In a small slip clutch, a bronze wheel is squeezed against a rotor's shoulder. Your part is the pressing member on the wheel's other side. It turns with the rotor yet slides along it, so that the spring's force reaches the wheel.

The rotor there is a Ø40 threaded journal with two flats 37 mm apart. The wheel's flat face starts at Ø41 and reaches beyond Ø50. On the far side a wave spring, Ø41 inside and Ø49 outside, pushes with 300 N.

The clutch slips at 1.6 N·m in all, 2.0 at worst, and about half of that passes through this part into the flats. It runs in a thin film of grease. Anything sharp on the face would score the bronze. Fixed parts nearby leave a radius of 27.9 mm. The yearly need is 200.

A flat washer with a keyed opening does this, so I cut it by laser from 1.2 mm cold-rolled stainless 304. The sheet's own surface serves as the friction face, and no tool has to be paid for. Tumbling takes off the burr that would score the wheel.

The outside is Ø49, which backs the whole spring. Against the wheel it works from Ø41 to 49, a mean radius of 22.5 mm: 0.12 × 300 N × 22.5 mm = 0.81 N·m, half the slip torque.

The opening is a Ø40.3 circle cut off by two flats 37.3 mm apart. The 0.3 mm of play lets the plate slide over thread and flats without catching. The rotor's flats are 15.1 mm long, so at worst 1.0 N·m puts 1,000 / 15.1 = 66 N on each of two corners. The price of the play is about 1.2° of free turn each way before the flats drive.

The part in FreeCAD (millimetres):

```python
"""Clutch plate."""

import FreeCAD as App
import Part
from FreeCAD import Vector

ROTOR_PILOT_D = 40
CLUTCH_D, CLUTCH_PLATE_T, CLUTCH_FLATS, CLUTCH_PLAY = 49, 1.2, 37, 0.3  # the plate turns with the rotor, on two flats of its thread

plate = Part.makeCylinder(CLUTCH_D / 2, CLUTCH_PLATE_T)
bore = Part.makeCylinder((ROTOR_PILOT_D + CLUTCH_PLAY) / 2, CLUTCH_PLATE_T)
flats = Part.makeBox(
    CLUTCH_FLATS + CLUTCH_PLAY,
    CLUTCH_D,
    CLUTCH_PLATE_T,
    Vector(-(CLUTCH_FLATS + CLUTCH_PLAY) / 2, -CLUTCH_D / 2, 0),
)
plate = plate.cut(bore.common(flats))

result = plate
Part.show(result)
```
